This is the surface with which an indoor robot feels that it has touched something. It moves inward by 3 mm against 9 to 13 N of spring force and presses a switch.

Datum is the middle of the body facet behind it, which is 88 mm wide and 151 mm high. Two guide pins with M3 threads stand at (0, ±37.5), and their flat ends, 11 mm across, carry the plate. The switch's round plunger, 4 mm thick, touches its back at the datum. At rest the back is 9 mm in front of the body panel. That panel has screw heads 4 mm high at (±24, ±66).

The robot may run into furniture with a push of 73 N. Legs and hands touch the front, so nothing may stand out from it. The plate comes off whenever the panel behind is opened. We need 150 a year.

To feel as much as it can, the plate fills most of its facet: 58 x 130 mm, with 10 mm corners. It stays flat, and is laser-cut from 5052 aluminium.

The thickness is 2.5 mm because the screws must be sunk. A 90 degree countersink of 6.72 mm on a 3.4 mm hole is 1.7 mm deep, so 0.8 mm of straight hole remains under the head. The front is then smooth.

Pushed home, the back is still 6 mm from the panel and passes its 4 mm screw heads by 2 mm, so the plate needs no cut-outs. The middle is left plain for the plunger.

If the robot's 73 N meets the plate halfway between the pins, the bending moment is 73 x 75 / 4 = 1.4 N m. Over the full width of 58 mm that is 23 MPa. A push on the plate's end, 27.5 mm beyond a pin, is worse: 73 x 27.5 = 2.0 N m at the pin, or 38 MPa over the 51 mm that the countersink leaves. Both are far below what the sheet bears. Tumbling and powder coat finish the edges.

The model, in OpenSCAD:

```openscad
// Bumper plate. The origin is the middle of its back, straight in front of the datum; z points outward, to the front.

$fn = 96;

CLEAR_3 = 3.4;
SUNK_HEAD_D = 6.72;  // ISO 10642 M3
BUMPER_W = 58;
BUMPER_H = 130;
BUMPER_T = 2.5;
BUMPER_R = 10;
BUMPER_PINS = [[0, -37.5], [0, 37.5]];

eps = 0.01;

module rounded_rectangle(w, h, r) {
    offset(r = r)
        square([w - 2 * r, h - 2 * r], center = true);
}

// Through hole with a 90 degree countersink, open at z = t
module countersunk_hole(d, head_d, t) {
    r = d / 2;
    head_r = head_d / 2;
    rotate_extrude()
        polygon([
            [0, -eps],
            [r, -eps],
            [r, t - (head_r - r)],
            [head_r + eps, t + eps],
            [0, t + eps]
        ]);
}

difference() {
    linear_extrude(height = BUMPER_T)
        rounded_rectangle(BUMPER_W, BUMPER_H, BUMPER_R);
    for (pin = BUMPER_PINS)
        translate(pin)
            countersunk_hole(CLEAR_3, SUNK_HEAD_D, BUMPER_T);
}
```
